A 1680 mm long box beam carries the rails of a sliding table. Cross plates inside must keep its section square; design that plate.

The box is welded from two upright 8 mm webs, 194 mm apart inside, a 10 mm floor and a 22 mm bed. Floor and bed are 156 mm apart. The beam stands on two supports. One cross plate goes beside the inner edge of each, and one midway between them. Between the outer two, neither floor nor bed has an opening. The floor is the last side to be closed. The whole beam is then stress relieved, and its rail seats are milled.

The cutters can push the table, and with it the bed, sideways with 340 N. Take all of it on one plate.

The inside stays dry but is not sealed against dust. With three in each beam, the yearly number is 450.

Without cross plates, a sideways push on the bed would be resisted only by the thin webs bending, and the box would lean. A flat plate that fills the section stops this by working in shear.

So the rib is a plain rectangle, 194 x 156 mm, that touches both webs, the floor and the bed. It is laser-cut from S235 and welded to the two webs before the floor closes the box. After that it is stress relieved with the beam. Paint hardly reaches it inside the closed box, but in the dry it needs none.

Strength doesn't set the thickness. There is a 48 mm hole on the centreline, 61 mm above the lower edge, and at that height 146 mm of width remain. The full 340 N gives 340 / (146 x 10) = 0.2 MPa there. I take 10 mm because the beam's floor is cut from the same plate. The hole lets the air between the plates out while the beam is heated for stress relief; no cable runs through it.

The part in CadQuery (millimetres):

```python
"""Beam rib, where it stands in the beam: z = 0 is the beam's underside, y = 0 the outer face of a web."""

import cadquery as cq

WALL = 8
CABLE_WAY = 24
BEAM_D = 210
BEAM_H = 188
BED_T = 22
BEAM_PLATE = 10
PANEL_Z = 71

result = (
    cq.Workplane("XY", origin=(0, BEAM_D / 2, BEAM_PLATE))
    .box(
        BEAM_PLATE,
        BEAM_D - 2 * WALL,
        BEAM_H - BED_T - BEAM_PLATE,
        centered=(True, True, False),
    )
    .cut(
        cq.Workplane("YZ", origin=(-BEAM_PLATE / 2, BEAM_D / 2, PANEL_Z))
        .circle(CABLE_WAY)
        .extrude(BEAM_PLATE)
    )
)
```
